- Fills the gap between the machine's wall and the side of the jaw hood, so that no hand reaches the sealing jaws from behind. The operator should still see through.
- Datum: the wall's face and the top of the sealer cabinet.
- Conveyor and discharge tunnel pass 135 out from the wall; the tunnel's top is at 303.
- The hood's side hangs in the same plane. Its lower edge is at 315 and its rear edge 53 from the wall. It swings up and must not rub.
- A gas spring's bracket begins at height 659.
- Gaps of about 5 are wanted all round.
- Load: a push by hand. Dry hall, wiped down.
- Two per line, 24 a year; the same part should fit both sides of the hood.

The gap has two widths: wide beside the conveyor, narrow behind the hood. So the panel reaches 130 from the wall up to height 310, and only 48 above that. This leaves 5 to the conveyor, to the hood's lower edge and to its rear edge. It runs from 1 above the cabinet to 655, just under the spring's bracket.

Clear acrylic, 4 mm thick, keeps the view. It is laser cut, which leaves a clean edge, and bent along one heated line to give a 44 mm flange against the wall. The fold also stiffens the tall panel against a push. If the inner corner, where the panel steps from 130 to 48, were sharp, a push could start a crack there. So this corner has a radius of 5, which still leaves 5 to the corner of the hood.

Three M6 screws hold the flange. Both sides need the same outline and the flange may point the same way at each, so one part serves for both.

The model, in CadQuery:

```python
"""Hood filler. z = 0 is the floor, 815 below the top of the sealer cabinet; y = 0 is the wall's face."""

import cadquery as cq

CLEARANCE = {3: 3.4, 4: 4.5, 5: 5.5, 6: 6.6, 8: 9, 10: 11, 12: 13.5}
TRACK_W = 260
SIDE_T = 10
TRACK_Y = TRACK_W / 2 + SIDE_T
SKIN_Y = 275
SEALER_H = 815
TUNNEL = (-TRACK_Y - 6, 1130)  # front and top of the opening in the hoods' sides
HOOD_BACK = 222
GAS_TOP = (245, 1500)

t = 4
top = GAS_TOP[1] - 30
bottom = SEALER_H + 1
front = TRACK_Y + 5 - SKIN_Y
step_y = HOOD_BACK + 5 - SKIN_Y
step_z = TUNNEL[1] - 5

# one closes the jaw hood's side behind the discharge tunnel, one behind the deck
filler = (
    cq.Workplane("XY", origin=(0, 0, bottom))
    .polyline([(44, 0), (0, 0), (0, front), (t, front), (t, -t), (44, -t)])
    .close()
    .extrude(top - bottom)
)
filler = filler.edges("|Z and <X and >Y").fillet(2 * t)
filler = (
    filler.edges("|Z")
    .edges(cq.selectors.NearestToPointSelector((t, -t, (bottom + top) / 2)))
    .fillet(t)
)

notch = (
    cq.Workplane("XY", origin=(0, -SKIN_Y, step_z))
    .box(t, step_y + SKIN_Y, top - step_z, centered=False)
    .edges("|X and >Y and <Z")
    .fillet(5)  # a sharp inner corner would start a crack
)

holes = (
    cq.Workplane("XZ")
    .pushPoints([(28, z) for z in (960, 1100, 1420)])
    .circle(CLEARANCE[6] / 2)
    .extrude(t)
)

result = filler.cut(notch).cut(holes)
```
